If a drone comes home without firing, its capsule must be pushed out of the rubber ring that holds it. A thumb does this from behind, through the launcher's aluminium breech. Datum: the breech's rear face, forward positive.

- Breech floor: 9 mm thick, with a 5 mm hole 19.5 mm from the axis.
- Capsule base: 11 mm forward; it must be moved 7 mm to come free.
- The holding ring's inner radius is 23.6 mm.
- Behind the breech, the valve's hexagon reaches a radius of 15.6 mm, and its wider body begins 14.5 mm back.
- Force: 40 N, at most 77 N.
- The part must stay captive both ways, and gas pressure must not blow it out backwards.
- Five a year.

The stroke fixes the length: 8 mm of travel behind a 9 mm floor, plus 1.9 mm in front, puts the tip 0.1 mm short of the resting capsule and moves it 7.9 mm. I turn it from C360 brass, which cuts cleanly and slides well in aluminium.

The shank is 4.8 mm in the 5 mm hole. Behind it a head 7 mm across and 3 mm thick gives the thumb a face and stops the forward stroke on the breech. The head just passes the valve's hexagon, by 0.4 mm, and ends 11 mm back, ahead of the valve's body.

In front, a 3.2 mm groove takes a standard clip, 7.3 mm across when fitted. It reaches a radius of 23.2 mm, inside the rubber ring. Gas presses the clip against the floor, so the pin cannot leave backwards. The push runs through that groove, the weakest section: 77 N / 8 mm² = 10 MPa.

The part in CadQuery (millimetres):

```python
"""Ejector. A captive pin in the breech. With the chamber vented, a thumb on its head pushes an unused capsule out of the retainer, and it slides out nose down."""

import cadquery as cq

LEAD_IN = 0.5
BREECH_FLOOR = 9
EJECTOR_D = 4.8
EJECTOR_STROKE = 8
EJECTOR_HEAD = (7, 3)
EJECTOR_GROOVE = (3.2, 0.7)
EJECTOR_TIP = 1.9

r, head, root, c = EJECTOR_D / 2, EJECTOR_HEAD[0] / 2, EJECTOR_GROOVE[0] / 2, LEAD_IN
back, groove, tip = -EJECTOR_STROKE - EJECTOR_HEAD[1], BREECH_FLOOR + EJECTOR_GROOVE[1], BREECH_FLOOR + EJECTOR_TIP
pin = (
    cq.Workplane("XZ")
    .polyline([(0, back), (head - c, back), (head, back + c), (head, -EJECTOR_STROKE), (r, -EJECTOR_STROKE), (r, BREECH_FLOOR), (root, BREECH_FLOOR),
               (root, groove), (r, groove), (r, tip - 0.3), (r - 0.3, tip), (0, tip)])
    .close()
    .revolve(360, (0, 0, 0), (0, 1, 0))
)

result = pin
```
